A motor hangs in a box that rides across the top of a robot's bridge. This part closes the box from below.

1. The box is 100 mm wide and 74 mm deep outside. Its front edge touches another housing, which this part must not press on.
2. It has M4 threads in its lower end, 43 mm to each side of the middle, 7 and 67 mm from the front edge.
3. The motor ends 11 mm above the box's lower end and gets warm; air must reach it.
4. The bridge passes 22 mm below the box. Keep well clear, screw heads included.
5. Fingers must not reach the motor.
6. It carries only its own weight and is removed for service.
7. 300 a year.

With no load to carry, a flat sheet is enough. I laser-cut it from 2 mm 5052 aluminium and fix it with four M4 button-head screws, which leaves more than 15 mm above the bridge.

The outline matches the box at 100 mm wide but starts 0.3 mm behind its front edge. The box can then seat against the housing without this plate touching first, provided the plate is pushed back before its screws are tightened: in their 4.5 mm holes it can shift 0.25 mm forward, which would leave only 0.05 mm.

Seven slots, 44 × 3 mm at 9 mm pitch, open about 910 mm² under the motor. At 3 mm wide they keep fingers out. They lie between the two rows of screws, so the edge stays whole. Openings on one side only move little air by themselves, so the motor's temperature has to be measured in service conditions.

The plate is tumbled to remove the laser's burr and anodised all over.

CAD program (build123d, mm):

```python
"""Box floor."""

from build123d import *

CUT = Mode.SUBTRACT


def pm(half, about=0):
    return about - half, about + half


def grid(us, vs):
    return [(u, v) for u in us for v in vs]


def row(count, pitch, about=0):
    return [about + pitch * (k - (count - 1) / 2) for k in range(count)]


CLEAR = {2: 2.4, 3: 3.4, 4: 4.5, 5: 5.5, 6: 6.6, 8: 9}
CAP_T = 2
Z_W = 100
BOX_DEEP = 74
BOX_PORTS = grid(pm(43), (7, 67))


def rect(us, vs, radius=0, mode=Mode.ADD):
    with Locations((sum(us) / 2, sum(vs) / 2)):
        size = abs(us[1] - us[0]), abs(vs[1] - vs[0])
        RectangleRounded(*size, radius, mode=mode) if radius else Rectangle(*size, mode=mode)


def discs(points, d, mode=Mode.ADD):
    with Locations(*points):
        Circle(d / 2, mode=mode)


with BuildPart() as floor:
    with BuildSketch():
        rect(pm(Z_W / 2), (0.3, BOX_DEEP), 2)
        discs(BOX_PORTS, CLEAR[4], CUT)
        with Locations(*grid(row(7, 9), [BOX_DEEP / 2])):
            SlotOverall(44, 3, rotation=90, mode=CUT)
    extrude(amount=-CAP_T)

result = floor.part
```
